- Senses overload in one pole of a 250 A breaker by bending as it warms.
- Heat comes from a current-carrying strap with an upright flat, 14 mm wide and 4 mm high, to which the foot is joined.
- The flat's lower edge is the datum. 39 mm above it, an M3 x 6 setting screw in the strip pushes a finger on a trip bar, away from the strap.
- Two legs of a magnet flank the strip, 17 mm apart, up to 15 mm above the datum.
- The finger is 0.4 mm away when cold, and releases after 1.2 mm more. It needs 9.3 N there, shared by three poles.
- With all three poles loaded, the strap rises 75 K at 1.05 times rated current, which must not trip, and 115 K at 1.3 times, which must.
- The screw is set once, from outside, and must hold its thread.
- 6,000 a year.

The tip must travel 0.4 + 1.2 mm and push with 3.1 N, and the strip's own bending under that push costs about 0.2 mm more: 1.85 mm in all. A 1 mm thermostatic strip with a copper core follows the heater closely. I estimate 0.018 mm a kelvin at the screw, so it trips near 100 K, between the two limits. A pole overloaded alone must push with the whole 9.3 N: it bends back 0.7 mm and trips only near 130 K, at about 1.4 times rated current. Both the rate and the trip point are still to be tested.

The strip is 16 mm wide for the first 12 mm, to cover the heated flat and clear the magnet's legs by 0.5 mm a side, and then tapers to 8 mm at the top, as the bending moment falls toward the screw.

One millimetre of strip would hold only two turns of M3. A collar drawn 1.1 mm out of it gives four. The die that blanks the strip draws the collar as well, and it is tapped there too. The collar's side lies on the strap and must be the side that expands more, or the screw would move away from the finger.

CAD program (CadQuery, mm):

```python
"""Main bimetal. Grade TB 1511, whose copper core makes it follow 0.95 of the heater's rise: 0.018 mm a kelvin and 13 N/mm at its setting screw. With the three poles
in series, in air at 40 C, it is set to trip when the strip itself has risen 100 K: 1.24 times the rated current. In the panelboard's shut box, where the air is 28 K over a room at 40 C,
it still holds 1.05 times, with 1 K to spare. Drawn lying down: Y runs up the strip from the flat's lower edge, and the face with the collar lies on the strap."""

import cadquery as cq

MAIN_FLOOR = 5
STRAP_T = 4
TRIP_SCREW_Z = 52
TRIP_THREAD = 3
TRIP_COLLAR_H = 1.1
MAIN_BIMETAL_T = 1
MAIN_BIMETAL_Z = MAIN_FLOOR + 2 * STRAP_T

screw = TRIP_SCREW_Z - MAIN_BIMETAL_Z
strip = (
    cq.Workplane("XY")
    .polyline([(-8, 0), (8, 0), (8, 12), (4, screw + 4.5), (-4, screw + 4.5), (-8, 12)])
    .close()
    .extrude(MAIN_BIMETAL_T)
    .edges("|Z and <Y").fillet(0.5)
    .edges("|Z and >Y").fillet(1)
    .faces(">Z").workplane(origin=(0, screw, 0))
    .circle((TRIP_THREAD + MAIN_BIMETAL_T) / 2)
    .extrude(TRIP_COLLAR_H)  # a drawn and tapped collar
    .faces(">Z").workplane(origin=(0, screw, 0))
    .hole(TRIP_THREAD)
)

result = strip
```
